The upper end of the robot's lower arm has a round opening on its outer side, through which fitters reach the screws of a reducer. Please close it against dust and fingers.

From the opening's centre: the opening is 94 mm in diameter. Round it lies a flat machined seat, 128 mm in diameter and sunk nearly 3 mm into the casting. Four M4 threads, 8 mm deep, sit on a 108 mm circle. Nothing inside comes nearer than 15 mm to the seat's plane.

It carries no load beyond a knock or a hand's push, and is taken off only for service. It is in plain view, on an arm that is painted. We need 400 a year.

A flat disc is enough, because the seat is flat and nothing inside stands up to it. It is laser-cut from 2 mm DC01 sheet; at 400 a year a blanking tool would not pay for so plain a shape.

At 122 mm in diameter it overlaps the opening by 14 mm all round and leaves a 3 mm gap to the recess wall, so it drops in easily even with paint on both. Being 2 mm thick, it lies below the rim and offers no edge to catch on. Four 4.5 mm holes match the M4 threads and keep 4.75 mm of metal to the edge.

The disc is tumbled, then powder-coated to match the arm.

CAD program (OpenSCAD, mm):

```openscad
// Elbow cover.

$fn = 192;

// Sizes
clear_m4 = 4.5;
hub_cover = 122;
cover_thick = 2;

eps = 0.01;

module ring(circle, count, first = 0) {
    for (k = [0 : count - 1])
        rotate([0, 0, first + 360 * k / count])
            translate([circle / 2, 0, 0])
                children();
}

module cover_holes() {
    ring(hub_cover - 14, 4, 45)
        translate([0, 0, -eps])
            cylinder(d = clear_m4, h = cover_thick + 2 * eps);
}

difference() {
    cylinder(d = hub_cover, h = cover_thick);
    cover_holes();
}
```
